If the scoring bridge ever overruns at full speed, a shock absorber at each corner of the table has to stop it. I need the post that holds the absorber.

Take the top of the table's side beam as zero. The post is welded there, on a flat 76 wide, and has 105 mm of room along the beam. The absorber has an M33 x 1.5 body held by two lock nuts, 41 across flats. Its axis must be 68 up, level with the part of the bridge that hits it, and lie along the beam. It pushes with 10 kN. The raised scoring wheel passes over at 101, so nothing may reach that high. Four per table, 160 a year.

The push acts 68 mm above the weld, so the foot of the post sees 10 kN x 0.068 m = 680 N m. A plate 70 wide and 20 thick has a section modulus of 4.7 cm³, which gives 146 MPa. S355 carries that with a factor of 2.4; S235 would leave only 1.5 for what is a blow.

The 70 mm width stays on the beam's flat with 3 mm at each side for the weld.

The post is 95 high. That leaves 10 mm of steel over the absorber's hole and 6 mm under the passing wheel. The two upper corners are rounded by 15.

The outline is cut from plate and the hole bored to 34, which lets the threaded body slide through. The lock nuts clamp on both faces, so the absorber can be set along its axis.

CAD program (OpenSCAD, mm):

```openscad
// Buffer post. At full speed the bridge brings 400 J to each side, and the absorber pushes with 10 kN.
//
// Drawn lying flat: y is the height above the side beam's top (JOIST_Z), and z runs along the beam.

$fn = 96;

WORK_Z = 920;
JOIST_TUBE = [80, 40, 3];
BRIDGE_ABSORBER = [33, 189, 50, 10, 25, 41, 8];
FELT_T = 3;
DECK_T = 18;
DECK_Z = WORK_Z - FELT_T - DECK_T;
JOIST_Z = DECK_Z - JOIST_TUBE[1];
GUIDE_BAR = [1380, 15];
GUIDE_SHIM = 3;
GUIDE_BAR_Z = JOIST_Z + GUIDE_SHIM;
GUIDE_Z = GUIDE_BAR_Z + GUIDE_BAR[1];
BUFFER_POST = [70, 95, 20];
BLOCK_25 = [48, 84, 40, 5.5, 35, 35, 6, 8];
TRUCK_Z = GUIDE_Z + BLOCK_25[2];
TRUCK_T = 20;
BRIDGE_BUFFER_Z = TRUCK_Z + TRUCK_T / 2;

w = BUFFER_POST[0];
h = BUFFER_POST[1];
t = BUFFER_POST[2];
corner_r = 15;

module outline() {
    hull() {
        translate([-w / 2, 0])
            square([w, h - corner_r]);
        for (side = [-1, 1])
            translate([side * (w / 2 - corner_r), h - corner_r])
                circle(r = corner_r);
    }
}

linear_extrude(height = t)
    difference() {
        outline();
        translate([0, BRIDGE_BUFFER_Z - JOIST_Z])
            circle(d = BRIDGE_ABSORBER[0] + 1);
    }
```
